The wiring box at the foot of a robot arm has a service opening in its roof, 230 by 240 mm. Please design what closes it. A fitter opens it now and then to change a battery.

Round the opening runs a milled face of 280 by 290 mm with eight M6 threads. Measured from the opening's centre, they lie at ±127 mm along the 230 mm side and ±132 mm along the 240 mm side: four at the corners and four at the middles of the sides. A flat rubber gasket, 2 mm thick, goes in between. The box is hosed down and must keep out a metre of standing water. We need 600 a year.

The face is flat and the gasket does the sealing, so a flat plate is enough. It is laser-cut from 3 mm mild steel and powder coated against the washing water.

A metre of water presses with 0.01 N/mm². On a 240 mm span clamped at its rim, that gives 0.31 x 0.01 x (240 / 3)² = 20 MPa, and the middle sinks by less than 0.3 mm, even if the rim can tilt on its gasket. No beads or folded edges are needed for that; whether the gasket stays tight midway between the screws is to be tested.

The outline is 278 by 288 mm, which keeps it just inside the milled face, with 10 mm corners. Eight 6.6 mm holes match the M6 threads. They lie 12 mm in from the edge, in the middle of the 24 mm rim that covers the gasket.

The part in CadQuery (millimetres):

```python
"""Hatch cover."""

import cadquery as cq

CLEAR = {3: 3.4, 4: 4.5, 5: 5.5, 6: 6.6, 8: 9, 10: 11, 12: 13.5, 16: 17.5}
HATCH_L = 230
HATCH_W = 240
COVER_T = 3
COVER_LAP = 24


def rim_points(length, width):
    """The corners of a rectangle and the middles of its sides."""
    return [(i * length / 2, j * width / 2) for i in (-1, 0, 1) for j in (-1, 0, 1) if i or j]


HATCH_SCREWS = rim_points(HATCH_L + COVER_LAP, HATCH_W + COVER_LAP)

result = (
    cq.Workplane("XY")
    .box(HATCH_L + 2 * COVER_LAP, HATCH_W + 2 * COVER_LAP, COVER_T, centered=(True, True, False))
    .edges("|Z")
    .fillet(10)
    .faces(">Z")
    .workplane(origin=(0, 0, COVER_T))
    .pushPoints(HATCH_SCREWS)
    .hole(CLEAR[6])
)
```
